Inside a miniature fan motor one part holds both bearings in line and carries the stator. Heights are from its back end.

**Requirements**

- Two ball bearings, 5 mm outside and 2.3 wide, at heights 0 to 2.3 and 11 to 13.3, set in retaining compound. Their outer rings have a 4.3 mm bore; nothing fixed may touch the shields or inner rings.
- A 1.99 mm shaft passes through.
- The stator stack, bore 6.3, is glued on; it stands from height 7.5 to 13.8.
- A plastic boss, 9.6 across, is moulded round the part from height 0 to 2.6. It must hold against 5 mN·m and 2.5 N along the axis.
- The rotor's hub comes down to height 14.
- The seats must run true to each other and to the outside at 12,000 rpm.
- 600,000 are needed a year, for use at up to 70 °C.

Alignment decides the process: both seats and the outside are turned from bar in one chucking. Brass C360 cuts cleanly at this volume and stands the moulding heat.

The tube is 6.2 mm across, which leaves 0.05 mm a side for the stator's glue, and 13.5 mm long, so it ends short of the hub. The seats are 5.02 mm, loose by 0.02 for the compound, with a 0.59 mm wall round them. Between them the bore is 4.4 mm. Its shoulders stop the bearings and, being wider than the 4.3 mm ring bore, touch the outer rings only.

A knurled collar, 7.4 mm across and 1 mm long, sits 0.8 mm from the back end, with plastic on both sides of it. At its 3.7 mm radius, 5 mN·m is only 1.4 N. Chamfers of 0.2 mm at the seat mouths guide the bearings in.

CAD program (FreeCAD, mm):

```python
"""Bearing tube."""

import FreeCAD as App
import Part
from FreeCAD import Vector

BEARING_D = 5
BEARING_W = 2.3
TUBE_D, TUBE_L, TUBE_BORE, TUBE_CHAMFER = 6.2, 13.5, 4.4, 0.2
COLLAR_D, COLLAR_Z, COLLAR_L = 7.4, 0.8, 1
UPPER_BEARING_Z, SEAT_D = 11, BEARING_D + 0.02  # outer rings are set in retaining compound, inner rings slide

tube = Part.makeCylinder(TUBE_D / 2, TUBE_L)
collar = Part.makeCylinder(COLLAR_D / 2, COLLAR_L, Vector(0, 0, COLLAR_Z))  # knurled
body = tube.fuse(collar).cut(Part.makeCylinder(TUBE_BORE / 2, TUBE_L))

# Seats for two 682ZZ bearings
body = body.cut(Part.makeCylinder(SEAT_D / 2, TUBE_L - UPPER_BEARING_Z, Vector(0, 0, UPPER_BEARING_Z)))
body = body.cut(Part.makeCylinder(SEAT_D / 2, BEARING_W))

# Both edges of the top end, only the inner one of the bottom end
circles = [e for e in body.Edges if isinstance(e.Curve, Part.Circle)]
top = [e for e in circles if abs(e.Curve.Center.z - TUBE_L) < 1e-4]
bottom = [e for e in circles if abs(e.Curve.Center.z) < 1e-4]
result = body.makeChamfer(TUBE_CHAMFER, top + [min(bottom, key=lambda e: e.Curve.Radius)])

Part.show(result)
```
